A model excavator needs a thin arm that holds its right-hand mirror out where a driver would see it. The arm starts at an M4 screw that points across the machine. From there the mirror's own M4 screw, which points fore and aft, is 27 mm forward, 33 mm up and 6.7 mm outward. The mirror is a steel plate of 10 by 20 mm. A handrail lies in the arm's plane: more than 6 mm above the first screw, everything up to 17 mm forward belongs to it. Screw heads are 6.4 mm across. Expect knocks of about 1 N from a fingertip; 10,000 a year.

Two screws at right angles and a free path between them suit a single bent wire with an eye at each end. I use 1.5 mm mild steel, painted black. A knock of 1 N on the mirror acts about 43 mm from the first screw; 43 N mm on a section modulus of 0.33 mm³ is 130 MPa, so the arm springs back.

From the first eye the wire runs forward, below the handrail, then turns up 27 mm ahead, well clear of the rail. At the top it turns outward into the second eye, which stands square to the first.

The eyes are open, three quarters of a turn, and 4.2 mm inside, or 4.8 mm lengthwise, where the free end stands 0.6 mm further out. The screw's head, 3.2 mm in radius, bears past the wire's centre line at 2.85 mm round the half turn, covers 0.5 mm of the wire at the free end, and can't slip through. The two bends between have a 4 mm radius.

CAD program (CadQuery, mm):

```python
"""Mirror arm. The first screw's axis is at x = -30, z = 66.5, and y = 0 is the wire's middle there; -x is forward, +y outward, +z up."""

import math
import cadquery as cq

PITCH = 10
T = 0.8  # sheet steel
HOLE = 4.2
HOLE_AT = 5
HEAD_H = 2.2
NUT_H = 2
BELT_T = 1.5
WHEEL_D = 36
AXLE_Z = HEAD_H + T + BELT_T + WHEEL_D / 2
PEDESTAL_H = 20
SLEW_H = 5
SLEW_Z = AXLE_Z + HOLE_AT + PEDESTAL_H + 2 * T + SLEW_H
DECK_Z = SLEW_Z + SLEW_H + 3 * T
SIDE_Y = 45
STAND_OFF = T + NUT_H  # a washer and a nut
STEP_X, STEP_Y = -20, SIDE_Y + STAND_OFF
WIRE_D, WIRE_R = 1.5, 4
EYE_R = (HOLE + WIRE_D) / 2
RAIL_X0 = STEP_X - PITCH
RAIL_Y = STEP_Y + T + WIRE_D / 2
MIRROR_X, MIRROR_Y, MIRROR_Z = -57, 56, DECK_Z + 38
DOWN = cq.Vector(0, 0, -1)
FRONT = cq.Vector(-1, 0, 0)
LEFT = cq.Vector(0, -1, 0)


def row(k):
    """Height z of the k-th row of screws; the arm's first screw is in row 0."""
    return DECK_Z + HOLE_AT + k * PITCH


def toward(a, b, length):
    return a + (b - a).normalized() * length


def eye(centre, leaves, side, radius=EYE_R):
    """An open eye, a quarter turn and then a half, from the wire's end to where it runs on along leaves: (corner, radius) pairs."""
    return [(centre + (leaves * a + side * b) * radius, radius) for a, b in ((1.2, 0.2), (1.2, -1), (-1, -1), (-1, 1))]


MIRROR_ARM = [*eye(cq.Vector(RAIL_X0, 0, row(0)), FRONT, DOWN),
              *[(cq.Vector(MIRROR_X, 0, z - EYE_R), WIRE_R) for z in (row(0), MIRROR_Z)],
              *eye(cq.Vector(MIRROR_X, MIRROR_Y - RAIL_Y, MIRROR_Z), LEFT, DOWN)[::-1]]
corners = MIRROR_ARM

points = [point for point, _ in corners]
edges = []
start = points[0]
for before, (corner, radius), after in zip(points, corners[1:], points[2:]):
    back = radius * math.tan((corner - before).getAngle(after - corner) / 2)
    enters, leaves = toward(corner, before, back), toward(corner, after, back)
    if (enters - start).Length > 0.001:
        edges.append(cq.Edge.makeLine(start, enters))
    edges.append(cq.Edge.makeTangentArc(enters, corner - before, leaves))
    start = leaves
edges.append(cq.Edge.makeLine(start, points[-1]))
path = cq.Wire.assembleEdges(edges)

result = (
    cq.Workplane(cq.Plane(points[0], normal=points[1] - points[0]))
    .circle(WIRE_D / 2)
    .sweep(path)
)
```
